Finished film rolls are slid off a winding shaft on to an arm in line with it, and this part is the shaft's tip, which rests in the arm while the full 3 kN passes over. All lengths count outward from the outer face of the shaft's last bearing, a 6006 whose inner ring is 30 mm in bore and 38 mm outside: the shaft's 29.96 mm end stands out by 10 mm and has an M12 thread 36 mm deep, and the arm, 73 mm across, begins at 36 mm with a fork 35 mm wide and 16 mm deep. A ring 73 mm across round the bearing stands still and mustn't be touched, cores of 76.2 mm bore slide over all of it in both directions, and 120 are made a year.

The tip has three jobs: it clamps the bearing, carries the shaft in the fork and bridges the way for the cores. One turned piece of C45, phosphated, does all three.

A 30 mm pocket fits over the shaft's end. It is 11 mm deep, 1 mm more than the end needs, so the M12 screw pulls the rim on to the bearing and not on to the shaft. The rim is 36 mm across, to press on the inner ring only, and 2 mm high, which keeps the body off the still ring.

The body is 73 mm across, level with ring and arm, and ends 3 mm short of the arm. Tapers at both edges lead the cores over it.

A 34 mm pilot, 16 mm long, enters the fork by 13 mm. It is bored 20 mm for the screw's head and bears 3,000 N × 9.5 mm / 3,400 mm³ = 8 MPa.

The part in build123d (millimetres):

```python
"""Shaft nose."""

from functools import cache
from build123d import *

journal_d = 30
support_end = -894
nose_end = -927
nose_spigot = 10
nose_grip = 22
pilot_d = 34
pilot_length = 16
support_d = 73


def outline(*corners):
    """A polygon of corners (u, v) or (u, v, radius)."""
    with BuildSketch() as sketch:
        Polygon(*[c[:2] for c in corners], align=None)
        for u, v, r in [c for c in corners if len(c) == 3]:
            fillet(sketch.vertices().sort_by_distance((u, v, 0))[0], r)
    return sketch.sketch


@cache
def make_shaft_nose():
    """Sits on the shaft's end and clamps the inner ring of its last bearing; z runs outward from that bearing's outer face."""
    length, r, floor, crest = support_end - nose_end, journal_d / 2, nose_spigot + 1, support_d / 2
    end = length + pilot_length
    with BuildPart() as part:
        revolve(Plane.XZ * outline((6.75, floor), (r, floor), (r, 0), (18, 0), (18, 2), (crest - 1, 2), (crest, 8), (crest, length - 6), (crest - 2.5, length), (pilot_d / 2, length),
                                   (pilot_d / 2, end - 2), (pilot_d / 2 - 2, end), (10, end), (10, nose_grip), (6.75, nose_grip)), Axis.Z)
    return part.part


result = make_shaft_nose()
```
